Four power devices in a mains supply give off 27.5 W together and need a sink that keeps its face below 110 °C, in air of up to 65 °C moving along it at about 3 m/s. Measured from one end, three devices 10 mm wide (4, 5 and 5 W) sit at 6.5, 19.5 and 32.5, and a rectifier 30 wide (13.5 W) at 57; each is held by an M3 screw 16 above the circuit board that enters the sink by up to 5 mm, over a 0.3 pad. M3 screws come up through the board 13 and 68 from the same end and 2.5 behind the device face, entering 6.4 mm. There is room for 31.5 mm of height, 16 behind the face, and 10 in front of it above the devices, which are up to 24 tall; yearly need is 60,000.

Area is what the job asks for, and all of it can run along the air, so this is an extrusion in 6063-T6, sawn to 86 mm.

Seven fins, 10.5 mm long, stand behind a 5 mm web. Their 3.1 mm gaps are 3.4 times as deep as wide, which an extrusion die can take. Two more fins reach 9 mm forward over the devices, their underside 0.6 mm above the rectifier.

The air side measures about 216 × 86 mm, or 0.0186 m². At an assumed 40 W/m²K, 27.5 W raises it 37 K, to 102 °C. Without the two forward fins it would be about 44 K and almost at the limit. Both figures need a test.

The web's 5 mm leaves 1 mm of metal either side of the M3 holes tapped up from the board. Those are threaded 7.5 mm deep. The device holes are threaded 6 mm deep, through the web and into the root of the fin behind it.

The part in FreeCAD (millimetres):

```python
"""Long heat sink."""

import FreeCAD as App
import Part
from FreeCAD import Vector

WEB = 5
SINK_H = 30.5
FIN_L = 10.5
WING_L = 9
FIN_T = 1.4
DEVICE_Z = 16
LONG_FINS = (7, 4.5, 2)
FOOT_THREAD, FOOT_DRILL, RUN_OUT = 7.5, 9, 1
LONG_L, LONG_HOLES, LONG_FEET = 86, (6.5, 19.5, 32.5, 57), (13, 68)


def sink_section(fins, pitch, wings):
    def comb(root, tip, count):
        tops = [SINK_H - n * pitch for n in range(count)]
        return [corner for top in tops for corner in ((root, top), (tip, top), (tip, top - FIN_T), (root, top - FIN_T))][1:]

    front = comb(0, -WING_L, wings)
    return [*front, (0, 0), (WEB, 0), *reversed(comb(WEB, WEB + FIN_L, fins))]


def lengthwise_edges(shape):
    return [e for e in shape.Edges if abs(e.Length - LONG_L) < 1e-5]


def at_tip(edge):
    x = edge.CenterOfMass.x
    return abs(x + WING_L) < 1e-5 or abs(x - WEB - FIN_L) < 1e-5


points = [Vector(x, 0, z) for x, z in sink_section(*LONG_FINS)]
section = Part.Face(Part.makePolygon(points + points[:1]))
sink = section.extrude(Vector(0, LONG_L, 0))
sink = sink.makeFillet(0.5, [e for e in lengthwise_edges(sink) if not at_tip(e)])
sink = sink.makeFillet(0.6, [e for e in lengthwise_edges(sink) if at_tip(e)])

for y in LONG_HOLES:
    pos = Vector(0, y, DEVICE_Z)
    sink = sink.cut(Part.makeCylinder(1.5, WEB + RUN_OUT, pos, Vector(1, 0, 0)))  # M3
    sink = sink.cut(Part.makeCylinder(1.25, WEB + 2 * RUN_OUT, pos, Vector(1, 0, 0)))

for y in LONG_FEET:
    pos = Vector(WEB / 2, y, 0)
    sink = sink.cut(Part.makeCylinder(1.5, FOOT_THREAD, pos))  # M3
    sink = sink.cut(Part.makeCylinder(1.25, FOOT_DRILL, pos))

result = sink.removeSplitter()
Part.show(result)
```
